Five uprights carry the top of a machine-loading cart. Each stands between a bottom rail and a top rail, both 50 mm wide, with 600 mm clear between them. The uprights may not stand out past the rails, because sheet skins lie flat against the frame.

The worst one takes about 2.5 kN downward, with a full rack above it and the arm stopping hard. Some uprights also hold an end cover or a switch panel by M6 screws. These lie on the middle of one face, 70, 315 and 560 from the lower end; the panel uses the upper two. One upright takes no screws, but I would like a single part for all five places.

The frame is joined and coated as one before anything is screwed on. Annual need: 750.

I cut the upright from 50 x 50 x 3 mm square tube in S235, 600 long with square ends. It matches the rails' width, so the skins lie flat, and it welds to them without preparation.

Strength is no issue. The section is 541 mm², or 514 at a hole, so 2.5 kN gives about 5 N/mm². The 3 mm wall is there for easy welding and for holding the screws.

That wall is too thin for a good M6 thread, and the inside cannot be reached once the frame is welded. Each screw point is therefore a 9 mm hole for a blind rivet nut, set from outside after coating. The holes go through one wall only, at 70, 315 and 560 mm, and are drilled before welding.

All five uprights have all three holes. The unused ones cost less than a second part number.

CAD program (OpenSCAD, mm):

```openscad
// Post.

$fn = 96;

TUBE = 50;
RAIL_H = 40;
TUBE_WALL = 3;
TUBE_R = 6;
SKIRT_Z = 78;
DECK_Z = 790;
DECK_T = 10;
CORNER_T = 12;
FRAME_Z = SKIRT_Z + CORNER_T;
TOP_Z = DECK_Z - DECK_T;
POST_Z = FRAME_Z + RAIL_H;
POST_L = TOP_Z - FRAME_Z - RAIL_H - TUBE;
POST_HOLES = [200, 445, 690];
RIVET_NUT_HOLE = 9;  // M6
eps = 0.01;

module rounded_square(side, r) {
    offset(r = r) square(side - 2 * r, center = true);
}

module box_section(side, wall, r) {
    difference() {
        rounded_square(side, r);
        rounded_square(side - 2 * wall, r - wall);
    }
}

module post_holes() {
    for (z = POST_HOLES)
        translate([TUBE / 2 - TUBE_WALL - eps, 0, z - POST_Z])
            rotate([0, 90, 0])
                cylinder(d = RIVET_NUT_HOLE, h = TUBE_WALL + 2 * eps);
}

difference() {
    linear_extrude(POST_L) box_section(TUBE, TUBE_WALL, TUBE_R);
    post_holes();
}
```
